- Gas-tight foot of a breaker pole: it carries the insulator column and houses the crank that lifts the contacts.
- Datum: pole axis at the beam's top face; x right, y back, z up.
- Beam: four M16 bolts on a 330 mm square. The body drops through an opening from x -148 to 175 and y -100 to 116, and may reach 290 deep. No rain may enter.
- Column above: 380 mm flange, eight M16 on 340, O-rings of 220 and 240 bore. Line pull bends it with 3.7 kN·m.
- Shaft along y at x 104, z -155. Rear needle bearing 38 × 20, from y 52 to 72. Front seal housing: 78 spigot, 122 flange at y -70, four M8 on 106.
- Crank radius 120; its pin swings from z -215 to -95, at x 0 at both ends and -16 between, with a 50 mm rod end.
- Rear ports at y 65: gas M22 × 1.5 at x -45, z -124; bursting disc M64 × 2 at x 5, z -190.
- SF6 at 0.6 MPa; the disc bursts at 1.1 MPa.
- 900 a year.

A closed room with bosses on both sides suits a casting. At 900 a year I choose sand-cast A356 with one core. The mould parts at y = 0, and walls draft 1.5° from there. So do the ends of the collar under the plate: from x ±143 at the parting each leans in by 2.1 mm over its 80 mm, since square ends would drag on the sand as the pattern is drawn.

The room follows the crank: narrow under the column, widened only towards the shaft. Its flat front and rear walls carry the pressure in bending. Taking the full 236 mm width as a clamped plate, 0.4 × 0.6 × 236²/15² = 59 MPa at 15 mm, and 109 MPa when the disc bursts. At 10 mm the latter would be 245 MPa, too much for this alloy. The casting must be heat-treated to T6, which yields at about 165 MPa; as cast it yields at about 85, before the disc bursts. The narrow edge walls are 9 mm.

On top is a 380 mm square plate, 25 thick, with a round seat rising to 35 for the column. The plate bears on a 360 mm land; a 1.2 mm rebate round it takes a rain gasket, which carries none of the pole's load.

Plate, seal face, bearing bore, ports and O-ring grooves are machined. The needle bearing sits in a 38 mm bore reached through the 78 mm front opening.

CAD program (FreeCAD, mm):

```python
"""Crank box. Sand-cast with one core; plate, bosses and bores are machined."""

import FreeCAD as App
import Part
from FreeCAD import Vector
import math


def polar(radius, angle):
    return (radius * math.cos(math.radians(angle)), radius * math.sin(math.radians(angle)))


def shifted(point, by):
    return (point[0] + by[0], point[1] + by[1])


def bolt_circle(diameter, count, start=0):
    return [polar(diameter / 2, start + 360 * k / count) for k in range(count)]


def grid(xs, ys):
    return [(x, y) for x in xs for y in ys]


BEAM_HEIGHT = 300
BEAM_Z = 1350
BEAM_TOP = BEAM_Z + BEAM_HEIGHT
GAUGE_AT = (-1005, 1526)
FLAT_SEAL_ROOM = 1.2
BOX_PLATE, BOX_CORNER, BOX_PLATE_T, BOX_SEAT_D, BOX_SEAT = 380, 15, 25, 376, 35
BOX_BOLTS = grid((-165, 165), (-165, 165))
FLANGE_BOLTS = bolt_circle(340, 8, 22.5)
CORD, GROOVES = 5.3, {5.3: (7, 4.1), 3.55: (4.8, 2.7)}  # O-rings; width and depth of the groove for each cord
SUPPORT_RINGS = (220, 240)
SWING = 60
INNER_CRANK = 120
SHAFT_X, SHAFT_Z = INNER_CRANK * math.cos(math.radians(SWING / 2)), 1495
BOX_ROOM_W, BOX_WALL, BOX_FACE_W, BOX_BACK_W, BOX_DRAFT = 45, 15, 70, -84, 1.5  # the flat walls bend with 60 MPa at the filling pressure
BOX_COLLAR_X, BOX_COLLAR_W, BOX_COLLAR_T = 143, 80, 8  # left as cast under the plate
BOX_LAND = BOX_PLATE - 20  # the plate bears on the beam with this square; a gasket lies in the rebate round it
BOX_NEEDLES = (29, 38, 20)
BOX_BEARING_W = -52
BOX_RELIEF_D = 32
BOX_RELIEF = 3
DISC_AT = (5, -190)
DISC_THREAD = 64
DISC_TAP = 17
DISC_BORE = 50
BOX_AXIS = (SHAFT_X, SHAFT_Z - BEAM_TOP)
SEAL_SPIGOT = 78
SEAL_FLANGE_D = 122
SEAL_SCREWS, SEAL_TAP = bolt_circle(106, 4, 45), 15
SEAL_RING, SEAL_CORD = 85, 3.55
GAS_Z, GAS_PORT_X, GAS_FACE_Y, GAS_THREAD = GAUGE_AT[1], -45, 65, 22
BOX_PORT = (GAS_PORT_X, GAS_Z - BEAM_TOP)
PORT_SEAT_D = 27
PORT_SEAT = 1.6
PITCHES = {3: 0.5, 4: 0.7, 5: 0.8, 6: 1, 8: 1.25, 10: 1.5, 12: 1.75, 16: 2}  # ISO 261, coarse
CLEARANCE = {4: 4.5, 5: 5.5, 6: 6.6, 8: 9, 10: 11, 12: 13.5, 16: 17.5}  # ISO 273, medium
SEAT_GRIP = 0.02
EDGE_BREAK = 0.25  # on cut edges that a hand meets
MIDDLE = ((0, 0),)
XY = App.Placement()
XZ = App.Placement(Vector(0, 0, 0), App.Rotation(Vector(1, 0, 0), 90))  # its normal is -y


def outline(corners, inset, y):
    """A closed wire in the plane at y, set in by a distance.

    Corners are (x, z), or (x, z, radius) where one is rounded, and run with the inside on their left.
    """
    spots, turns = [Vector(c[0], y, c[1]) for c in corners], []
    for k, corner in enumerate(corners):
        here = spots[k]
        back, ahead = (spots[k - 1] - here).normalize(), (spots[(k + 1) % len(spots)] - here).normalize()
        half, inward = back.getAngle(ahead) / 2, (back + ahead).normalize()
        side = 1 if back.z * ahead.x > back.x * ahead.z else -1  # -1 at a hollow corner
        here = here + inward * (side * inset / math.sin(half))
        if len(corner) == 2:
            turns.append([here])
            continue
        radius = corner[2] - side * inset
        reach = radius / math.tan(half)
        turns.append([here + back * reach, here + inward * (radius / math.sin(half) - radius), here + ahead * reach])
    return joined(turns)


def joined(turns):
    """A closed wire of points and three-point arcs, with straight lines between them."""
    edges = []
    for k, turn in enumerate(turns):
        edges.append(Part.LineSegment(turns[k - 1][-1], turn[0]).toShape())
        if len(turn) == 3:
            edges.append(Part.Arc(*turn).toShape())
    return Part.Wire(edges)


def boss(diameter, start, end, at=MIDDLE, on=XY):
    """Rounds from start to end along the normal of a plane."""
    return [Part.makeCylinder(diameter / 2, abs(end - start), Vector(x, y, min(start, end))).transformed(on.toMatrix()) for x, y in at]


def core_hole(size):
    return math.ceil(round(10 * (size - PITCHES[size]), 3)) / 10


def tapped(size, face, end, at=MIDDLE, on=XY):
    """Blind threads from a face to their end; the core holes go three pitches further."""
    way = math.copysign(1, end - face)
    bottom = end + way * 3 * PITCHES[size]
    return boss(size, face, end, at, on) + boss(core_hole(size), face, bottom, at, on)


def ring_groove(ring_bore, cord=CORD):
    """Inner and outer diameter and depth of an O-ring's groove in a face."""
    width, depth = GROOVES[cord]
    return ring_bore + cord - width, ring_bore + cord + width, depth


def ring_grooves(bores, face, way, cord=CORD, at=(0, 0), on=XY):
    """O-ring grooves in the face at that height, sunk up (1) or down (-1)."""
    grooves = []
    for ring_bore in bores:
        inside, outside, depth = ring_groove(ring_bore, cord)
        outer = boss(outside, face, face + way * depth, [at], on)[0]
        inner = boss(inside, face, face + way * depth, [at], on)[0]
        grooves.append(outer.cut(inner))
    return grooves


def cone(base_radius, end_radius, length, at):
    """A cone from the parting at y = 0 towards -y."""
    shape = Part.makeCone(base_radius, end_radius, length)
    shape.Placement = App.Placement(Vector(at[0], 0, at[1]), XZ.Rotation)
    return shape


def box_half(corners, width, corner):
    """One side of the crank box or of its room, drafted from the parting at y = 0."""
    near = outline(corners, 0, 0)
    far = outline(corners, width * math.tan(math.radians(BOX_DRAFT)), -width)
    half = Part.makeLoft([near, far], True, True)
    return half.makeFillet(corner, [e for e in half.Edges if e.CenterOfMass.y < -width + 0.001])


BOX_BOSSES = {"seal": (BOX_AXIS, SEAL_FLANGE_D + 6, BOX_FACE_W), "bearing": (BOX_AXIS, 66, BOX_BACK_W), "port": (BOX_PORT, 42, -GAS_FACE_Y), "disc": (DISC_AT, 84, -GAS_FACE_Y)}  # place, diameter, face


def foot_edges(side, at, diameter, length):
    """The edges where a boss runs into the body."""
    edges = []
    for e in side.Edges:
        if isinstance(e.Curve, Part.Line):
            continue
        p = e.valueAt((e.FirstParameter + e.LastParameter) / 2)
        radius = diameter / 2 + 2 + 2 * p.y / length
        if -length + 1 < p.y < -1 and abs(math.hypot(p.x - at[0], p.z - at[1]) - radius) < 0.01:
            edges.append(e)
    return edges


def box_side(*bosses):
    """One half of the body under the plate, with its collar and bosses."""
    lean = BOX_COLLAR_W * math.tan(math.radians(BOX_DRAFT))
    edge, tip = lean - BOX_COLLAR_T, BOX_COLLAR_X - lean  # the collar is drafted below and at both ends
    side = box_half([(-95, 20), (-95, -255, 40), (60, -255, 40), (159, -195, 40), (159, -115, 40), (95, -65, 20), (95, 20)], BOX_ROOM_W + BOX_WALL, 10)
    collar = Part.makeWedge(-tip, -BOX_COLLAR_W, edge, -BOX_COLLAR_T, -BOX_COLLAR_X, tip, 0, 10, 10, BOX_COLLAR_X)
    side = side.fuse(collar).removeSplitter()
    corners = []
    for e in side.Edges:
        c = e.CenterOfMass
        if -BOX_COLLAR_T < c.z < edge - 0.1 and abs(c.x) < BOX_COLLAR_X - 8 and c.y < -1:
            corners.append(e)
    side = side.makeFillet(6, corners)
    for name in bosses:
        at, diameter, face = BOX_BOSSES[name]
        side = side.fuse(cone(diameter / 2 + 2, diameter / 2, abs(face), at)).removeSplitter()
        side = side.makeFillet(3, foot_edges(side, at, diameter, abs(face)))
    return side


def crank_box_form():
    """The body as cast."""
    rear = box_side("bearing", "port", "disc")
    # the seal's boss runs out into the rear half
    rear = rear.fuse(cone(BOX_BOSSES["seal"][1] / 2 + 2, BOX_BOSSES["bearing"][1] / 2, BOX_ROOM_W, BOX_AXIS)).removeSplitter()
    rear = rear.mirror(Vector(0, 0, 0), Vector(0, 1, 0))
    return rear.fuse(box_side("seal")).removeSplitter()


def crank_box_room(top=BOX_SEAT + 25):
    half = box_half([(-86, top), (-86, -246, 31), (57, -246, 31), (150, -190, 31), (150, -119, 31), (86, -69, 29), (86, top)], BOX_ROOM_W, 6)
    return half.fuse(half.mirror(Vector(0, 0, 0), Vector(0, 1, 0))).removeSplitter()


_, seat, width = BOX_NEEDLES

plate = Part.makeBox(BOX_PLATE, BOX_PLATE, BOX_PLATE_T - FLAT_SEAL_ROOM, Vector(-BOX_PLATE / 2, -BOX_PLATE / 2, FLAT_SEAL_ROOM))
plate = plate.makeFillet(BOX_CORNER, [e for e in plate.Edges if e.BoundBox.ZLength > 1])
plate = plate.makeChamfer(EDGE_BREAK, [e for e in plate.Edges if e.CenterOfMass.z > BOX_PLATE_T - 0.001])
land = Part.makeBox(BOX_LAND, BOX_LAND, BOX_PLATE_T, Vector(-BOX_LAND / 2, -BOX_LAND / 2, 0))

box = plate.fuse(crank_box_form()).removeSplitter()
box = box.fuse(land).removeSplitter()
box = box.fuse(boss(BOX_SEAT_D, BOX_PLATE_T, BOX_SEAT)[0]).removeSplitter()
box = box.cut(crank_box_room())

cuts = boss(SEAL_SPIGOT, 0, BOX_FACE_W, [BOX_AXIS], XZ)
cuts += boss(seat - SEAT_GRIP, BOX_BEARING_W - width, 0, [BOX_AXIS], XZ)
cuts += boss(BOX_RELIEF_D, BOX_BEARING_W - width - BOX_RELIEF, 0, [BOX_AXIS], XZ)
cuts += tapped(8, BOX_FACE_W, BOX_FACE_W - SEAL_TAP, [shifted(BOX_AXIS, spot) for spot in SEAL_SCREWS], XZ)
cuts += ring_grooves([SEAL_RING], BOX_FACE_W, -1, SEAL_CORD, BOX_AXIS, XZ)
cuts += boss(GAS_THREAD, -GAS_FACE_Y, 0, [BOX_PORT], XZ)
cuts += boss(PORT_SEAT_D, -GAS_FACE_Y, PORT_SEAT - GAS_FACE_Y, [BOX_PORT], XZ)
cuts += boss(DISC_BORE, -GAS_FACE_Y, 0, [DISC_AT], XZ)
cuts += boss(DISC_THREAD, -GAS_FACE_Y, DISC_TAP - GAS_FACE_Y, [DISC_AT], XZ)
cuts += boss(16, 0, BOX_SEAT, FLANGE_BOLTS)
cuts += boss(CLEARANCE[16], 0, BOX_PLATE_T, BOX_BOLTS)
cuts += ring_grooves(SUPPORT_RINGS, BOX_SEAT, -1)
for tool in cuts:
    box = box.cut(tool)

result = box.removeSplitter()
Part.show(result)
```
